The head of each leg in a positioner must turn about the leg by some 12° either way while it passes 600 N to a cardan joint, and this is the turning part. Measured down the leg from the joint's centre, a bearing 19 mm across and 7 mm wide has its upper face at 14.1 mm, held from below by an M22 × 1 ring 4.7 mm long; a slider's top lies at 27.1 mm, and a fixed spine stands 17.5 mm off the axis. A 12.5 mm washer on top of the bearing holds its inner ring to the slider. With the leg at its shortest, a fixed cover, 28.4 mm wide inside, comes up to 22.1 mm. Two 4 mm pins lie square to the axis and end 17 mm out, under 16 mm wide caps with M2 screws 14.1 mm along and 5.5 mm across; they hold a 21 mm block with two 0.5 mm washers, without play, and the joint's other fittings reach 17.2 mm out and 6.2 mm down, swinging up to 22°. Dry rooms; 600 a year.

Bearing seat and thread must share one axis, so this is a turned part, bored and threaded in one chucking; the fork is milled afterwards. The spine allows a radius of 17.5 mm, and I take a diameter of 34 mm.

The bearing goes in from below against a lip with a 16.5 mm opening, and the ring clamps it. A 2 mm relief lets the thread run out before the seat. Round the thread the body narrows to 27 mm, to enter the cover with 0.6 mm to spare on each side, and it ends 1 mm above the slider.

The fork's floor lies 12.6 mm below the joint; at 22° the joint's other fittings come down 17.2 × sin 22° + 6.2 × cos 22° = 12.2 mm, and clear it. The floor leaves a lip 1.5 mm thick, and 1.1 mm in a shallow dip that gives the joint's fittings more room. At 600 N the shear there is 600 / (π × 19 × 1.1) = 9 MPa, so aluminium 6061-T6 serves, nickel plated.

The legs are 16 mm wide and 21.99 mm apart, 0.01 mm tighter than block and washers, which takes up the play. The cap screws' holes are vented through the cone below.

The part in CadQuery (millimetres):

```python
"""Swivel yoke. z runs up the leg from the joint at its other end; the joint centre that the brief measures from lies at z = STRUT_L, 135.56. The pins lie along x."""

import math
import cadquery as cq

CORE = {2: 1.6, 2.5: 2.05, 3: 2.5, 4: 3.3, 6: 5, 8: 6.8}
LEAD_IN = 0.3
FOOT_CIRCLE, FOOT_ANGLE = 122, 46  # lower joint centres, either side of three axes
HEAD_SIDE, HEAD_OUT = 25, 78.5  # upper joint centres
HEIGHT = 190
BASE_T = 14
PLATFORM_T = 12
PIN_D = 4
BLOCK_W = 21
THRUST_T = 0.5
THRUST_PRELOAD = 0.01
FORK_GAP, LEG_W, CLAMP_GAP = BLOCK_W + 2 * THRUST_T - THRUST_PRELOAD, 16, 0.1
CAP_SCREW, CAP_THREAD = (14.1, 5.5), 5
FOOT_D = 36
FOOT_PIN_H = 22
VENT_D = 2
SWIVEL_BEARING = (10, 19, 7)
SWIVEL_Z = 114.5
COLLAR_D, COLLAR_Z, SWIVEL_D, SWIVEL_CONE_Z, SWIVEL_FLOOR, SWIVEL_LIP_D, SWIVEL_FILLET = 27, (109.5, 113.3), 34, 120, 123, 16.5, 3
SWIVEL_THREAD = 22
SWIVEL_RELIEF = (22.4, 2)
SWIVEL_STEP = 114.8
SWIVEL_DIP = (9, 0.4)  # width and depth; more room for the joint's other fittings
SWIVEL_VENT_Z = 119.3  # the cap screws' holes are vented through the cone


def polar(radius, angle):
    return radius * math.cos(math.radians(angle)), radius * math.sin(math.radians(angle))


def corners(x, y):
    return [(x, y), (-x, y), (-x, -y), (x, -y)]


out, across = polar(FOOT_CIRCLE, FOOT_ANGLE)
STRUT_L = math.dist((across, -out, BASE_T + FOOT_PIN_H), (HEAD_SIDE, -HEAD_OUT, HEIGHT - PLATFORM_T - FOOT_PIN_H))

SWIVEL_PROFILE_BORE = [(SWIVEL_LIP_D / 2, SWIVEL_Z + SWIVEL_BEARING[2]), (SWIVEL_BEARING[1] / 2, SWIVEL_Z + SWIVEL_BEARING[2]),
                       (SWIVEL_BEARING[1] / 2, SWIVEL_STEP + LEAD_IN), (SWIVEL_BEARING[1] / 2 + LEAD_IN, SWIVEL_STEP), (SWIVEL_RELIEF[0] / 2, SWIVEL_STEP),
                       (SWIVEL_RELIEF[0] / 2, SWIVEL_STEP - SWIVEL_RELIEF[1]), (SWIVEL_THREAD / 2, SWIVEL_STEP - SWIVEL_RELIEF[1]), (SWIVEL_THREAD / 2, COLLAR_Z[0])]

top = STRUT_L - CLAMP_GAP
yoke = (
    cq.Workplane("XZ")
    .polyline(SWIVEL_PROFILE_BORE + [(COLLAR_D / 2, COLLAR_Z[0]), (COLLAR_D / 2, COLLAR_Z[1]), (SWIVEL_D / 2, SWIVEL_CONE_Z), (SWIVEL_D / 2, top), (SWIVEL_LIP_D / 2, top)])
    .close()
    .revolve(360, (0, 0, 0), (0, 1, 0))
)

cheeks = (
    cq.Workplane("YZ")
    .pushPoints([(side * (LEG_W + SWIVEL_D) / 2, SWIVEL_FLOOR + SWIVEL_D / 2) for side in (1, -1)])
    .rect(SWIVEL_D, SWIVEL_D)
    .extrude(SWIVEL_D, both=True)
    .edges("|X")
    .fillet(SWIVEL_FILLET)
)
floor = cq.Workplane("XY", origin=(0, 0, SWIVEL_FLOOR))
gap = floor.box(FORK_GAP, SWIVEL_D, SWIVEL_D, centered=(True, True, False))
dip = floor.box(SWIVEL_DIP[0], 2 * SWIVEL_D, 2 * SWIVEL_DIP[1])
yoke = yoke.cut(cheeks).cut(gap).cut(dip)

# The half-round pin seats, and the lead-ins for the thrust washers
pin = cq.Workplane("YZ", origin=(0, 0, STRUT_L)).circle(PIN_D / 2).extrude(FOOT_D / 2 + 1, both=True)
lead_ins = (
    cq.Workplane("XZ", origin=(0, 0, top))
    .pushPoints([(side * FORK_GAP / 2, 0) for side in (1, -1)])
    .polygon(4, 2 * LEAD_IN)
    .extrude(LEG_W / 2 + 1, both=True)
)
yoke = yoke.cut(pin).cut(lead_ins)

# The tapped holes for the caps, and their vents
yoke = (
    yoke.copyWorkplane(cq.Workplane("XY", origin=(0, 0, top)))
    .pushPoints(corners(*CAP_SCREW))
    .hole(2, CAP_THREAD)
    .copyWorkplane(cq.Workplane("XY", origin=(0, 0, top)))
    .pushPoints(corners(*CAP_SCREW))
    .hole(CORE[2], top - SWIVEL_VENT_Z)
    .copyWorkplane(cq.Workplane("XY", origin=(0, 0, SWIVEL_VENT_Z)))
    .pushPoints(corners(*CAP_SCREW))
    .hole(VENT_D, SWIVEL_VENT_Z - COLLAR_Z[0])
)

result = yoke
```
